- One sheet of a small outrunner motor's stator. The stack is 3.5 mm high.
- Inside: the stack is bonded to an aluminium tube 6.2 mm in diameter, after being lined up on a keyed mandrel.
- Outside: twelve magnets turn round it on a 13.4 mm bore.
- Winding: nine coils, each of 14 turns of 0.22 mm enamelled wire, wound in place through the slot openings. Each coil builds up 0.65 mm on either side of its tooth.
- Flux: about 7.5 µWb in each tooth, alternating at 4,800 Hz at 48,000 rpm.
- Quantity: 40,000 stacks a year.

Four hundred thousand flat sheets call for a progressive die. M270-35A is silicon steel strip of 0.35 mm, so ten sheets make the height. Thinner strip would lose less at 4,800 Hz, since eddy loss grows with the square of thickness, but it needs more sheets per stack.

The outside is 13 mm, for a 0.2 mm air gap. The bore of 6.24 mm leaves room for adhesive. Nine teeth, each 1.2 mm wide, carry 7.5 µWb / (1.2 x 3.5 mm²) = 1.8 T, which is near saturation. Wider teeth would take the copper's room.

The yoke is 0.68 mm deep and carries half a tooth's flux, at about 1.6 T. The tooth tips are 0.6 mm thick and spread to gather flux, with 1.1 mm openings for the wire.

The mandrel's key notch, of 0.2 mm radius, lies under a tooth, where there is iron behind it. Between teeth it would cut the yoke to 0.48 mm. Under the tooth it leaves 0.67 mm of steel to the slot's corner on either side, where half the tooth's flux needs 3.75 µWb / (0.67 x 3.5 mm²) = 1.6 T. A notch of 0.4 mm radius would leave 0.47 mm there and need 2.3 T, and the steel saturates at about 2 T. The mandrel's key is made to suit the small notch.

The model, in FreeCAD:

```python
"""Lamination."""

import FreeCAD as App
import Part
from FreeCAD import Vector

TUBE_D = 6.2
STATOR_D = 13
TEETH = 9
LAMINATION_T = 0.35
STATOR_BORE, YOKE_D, TOOTH_W, SHOE_T, SLOT_GAP = TUBE_D + 0.04, 7.6, 1.2, 0.6, 1.1
KEY_NOTCH_D = 0.4  # the sheets are bonded on a keyed mandrel; a bigger notch would choke the flux at the slots' corners

ORIGIN, Z = Vector(0, 0, 0), Vector(0, 0, 1)

shoes = Part.makeCylinder(STATOR_D / 2, LAMINATION_T)
shoes = shoes.cut(Part.makeCylinder(STATOR_D / 2 - SHOE_T, LAMINATION_T))
shoes = shoes.rotated(ORIGIN, Z, 180 / TEETH)  # the seams fall in a slot

slot = Part.makeBox(3 * SHOE_T, SLOT_GAP, LAMINATION_T,
                    Vector(STATOR_D / 2 - 1.5 * SHOE_T, -SLOT_GAP / 2, 0))
shoes = shoes.cut([slot.rotated(ORIGIN, Z, (i + 0.5) * 360 / TEETH) for i in range(TEETH)])

# each tooth starts inside the yoke and ends inside its shoe
tooth = Part.makeBox(STATOR_D / 2 - SHOE_T / 2 - STATOR_BORE / 2, TOOTH_W, LAMINATION_T,
                     Vector(STATOR_BORE / 2, -TOOTH_W / 2, 0))
teeth = [tooth.rotated(ORIGIN, Z, i * 360 / TEETH) for i in range(TEETH)]

yoke = Part.makeCylinder(YOKE_D / 2, LAMINATION_T)
lamination = yoke.multiFuse(teeth + [shoes]).removeSplitter()

lamination = lamination.cut(Part.makeCylinder(STATOR_BORE / 2, LAMINATION_T))
notch_centre = Vector(STATOR_BORE / 2, 0, 0)
notch = Part.makeCylinder(KEY_NOTCH_D / 2, LAMINATION_T, notch_centre)
notch = notch.rotated(notch_centre, Z, 180)  # the seam falls in the bore
lamination = lamination.cut(notch).removeSplitter()

result = lamination
Part.show(result)
```
